In a vial oven, an upright rod on a driven arm pushes glass vials up out of a turning carousel. Heights count from the arm's top face, with the arm at the bottom of its travel.

- The arm is 2 mm thick with a 7 mm hole for the rod. It rises 165 mm.
- A fixed bush, bore 8.06 mm, steers the rod between heights 169 and 181.
- Arm and bush may be 0.4 mm out of line; the rod must not bind.
- The carousel's lowest faces pass at height 204.7 and must be cleared at rest.
- At full travel the tip must reach at least 359.
- The rod passes a 9.5 mm collar and a 12 mm opening.
- It carries vials 22.4 to 23.1 mm across, some with rounded bottoms, which should stay centred.
- Push: 80 N, 90 N at peak. The upper end sits at up to 300 °C.
- 1,600 a year are needed.

Heat, a sliding fit and a small tip call for stainless steel. Bright 303 bar of 8 mm already has the running surface for the 8.06 mm bush, so only the ends are turned.

The tip stands 201 mm above the arm. That clears the carousel by 3.7 mm at rest and reaches 366 mm at full travel. At full travel 185 mm stand free above the bush and would buckle at π² × 193,000 × 201 / (4 × 185²) = 2.8 kN, so 90 N is no concern.

The bush alone should steer. The foot is therefore a 6 mm spigot in the arm's 7 mm hole, free by 0.5 mm each way, which covers the 0.4 mm of misalignment. The spigot is 2.2 mm long in a 2 mm arm. A screw and washer drawn against its end leave 0.2 mm of play and don't clamp the arm. The foot is tapped M4, 10 mm deep, for that screw.

A conical cup in the tip, 6 mm wide and 3 mm deep, centres a rounded vial; a flat one stands on the rim. The outer edge has a 0.5 mm chamfer.

The model, in OpenSCAD:

```openscad
// Lifter rod.

$fn = 96;

eps = 0.01;

BRACKET = 2;
LIFTER_ARM_Z = 89;
LIFTER_TIP = 292;
ROD_FOOT = 6;
ROD_FLOAT = 0.2;
M4_PITCH = 0.7;
ROD_THREAD = 10;

LIFTER_ROD_L = LIFTER_TIP - LIFTER_ARM_Z - BRACKET;
ROD_SPIGOT = BRACKET + ROD_FLOAT;
ROD_CUP = 3;  // a round-bottomed vial centres itself in the cup
LIFTER_ROD = [
    [0, -ROD_SPIGOT],
    [ROD_FOOT / 2, -ROD_SPIGOT],
    [ROD_FOOT / 2, 0],
    [4, 0],
    [4, LIFTER_ROD_L - 0.5],
    [3.5, LIFTER_ROD_L],
    [ROD_CUP, LIFTER_ROD_L],
    [0, LIFTER_ROD_L - ROD_CUP]
];

// Tapped hole, up from the origin, that ends in the tap drill's point.
module blind_thread(d, pitch, deep) {
    core = d - pitch;
    drilled = deep + 3 * pitch;
    rotate_extrude()
        polygon([
            [0, -eps],
            [d / 2, -eps],
            [d / 2, deep],
            [core / 2, deep],
            [core / 2, drilled],
            [0, drilled + 0.3 * core]
        ]);
}

difference() {
    rotate_extrude() polygon(LIFTER_ROD);
    translate([0, 0, -ROD_SPIGOT]) blind_thread(4, M4_PITCH, ROD_THREAD);
}
```
